- Rear wall of a mixer's hinged engine hood.
- Datum: deck top, on the centreline; (sideways, up) in mm.
- The hood's sheet surrounds it, with inner faces through (±243, 0), (±355, 180), (±355, 460), (±245, 570) and 8 mm bends. Shut, the hood rests on the deck through this wall; the deck's edge under it reaches 205 mm to each side.
- The recoil starter, 176 mm in diameter at the wall, is centred at (-110, 135). A 24 mm stop switch is at (-35, 215). Both must be in reach with the hood shut, and the engine can be shifted 10 mm to either side.
- The engine draws cooling air in at the starter. Hot air must leave well away from there.
- A bow handle with 4 mm rivets, 150 mm apart, goes at height 310.
- Hand loads only; rain and dust.
- 1,200 a year.

One opening can serve starter, stop switch and cooling air. I make it 230 mm wide, centred on the starter, and 250 mm high, open at the bottom edge so that the hood swings up clear of the starter. It leaves 27 mm each side of the starter, or 17 mm with the engine shifted, and the switch lies inside its upper corner.

Hot air leaves through eight slots of 150 x 10 mm on the other side. The nearest is 120 mm sideways from the opening and about 50 mm higher, so little of it is drawn back in.

The wall is 1.5 mm DC01, laser cut flat. Its edge follows the hood sheet and is welded to it, which also stiffens the hood. The lower edge rests on the deck on the wide side of the opening, from 5 to 205 mm; the 18 mm foot on the starter's side lies beyond the deck's edge and carries nothing. Two 4.2 mm holes at height 310 take the handle's rivets. It is powder coated with the hood.

The model, in OpenSCAD:

```openscad
// Back panel. Y is sideways from the centreline; Z is up, with the deck top at Z = 520.

$fn = 96;

THIN = 3;
RIVET_HOLE = 4.2;
DECK_Z = 520;
DECK_HALF = 240;
ENGINE_Y = -110;
PANEL_T = 1.5;
COWL_BEND = 8;
COWL_SIDE = [[DECK_HALF + THIN, DECK_Z], [355, 700], [355, 980], [245, 1090]];
VENT = [150, 10];
VENT_PITCH = 24;
VENT_COUNT = 8;
PULL_Z = 830;
PULL_RIVETS = [-75, 75];
OPENING = [230, 500];
OPENING_R = 30;

// A symmetric outline from its right half.
function mirrored(half) = concat(
    half,
    [for (i = [len(half) - 1 : -1 : 0]) if (half[i][0] != 0) [-half[i][0], half[i][1]]]
);

// The profiles are drawn with Y across and Z up.
module panel() {
    hull() {
        offset(r = COWL_BEND) offset(delta = -COWL_BEND)
            polygon(mirrored(COWL_SIDE));
        // the corners at the deck stay sharp
        polygon(mirrored([COWL_SIDE[0], [0, COWL_SIDE[1][1]]]));
    }
}

module opening() {
    translate([ENGINE_Y, DECK_Z])
        offset(r = OPENING_R)
            square([OPENING[0] - 2 * OPENING_R, OPENING[1] - 2 * OPENING_R], center = true);
}

module slot(size) {
    hull()
        for (side = [-1, 1])
            translate([side * (size[0] - size[1]) / 2, 0])
                circle(d = size[1]);
}

module vents() {
    translate([200, 910])  // well aside from the fan's intake
        for (i = [0 : VENT_COUNT - 1])
            translate([0, (i - (VENT_COUNT - 1) / 2) * VENT_PITCH])
                slot(VENT);
}

module rivets() {
    for (y = PULL_RIVETS)
        translate([y, PULL_Z])
            circle(d = RIVET_HOLE);
}

rotate([90, 0, 90])
    linear_extrude(height = PANEL_T)
        difference() {
            panel();
            opening();
            vents();
            rivets();
        }
```
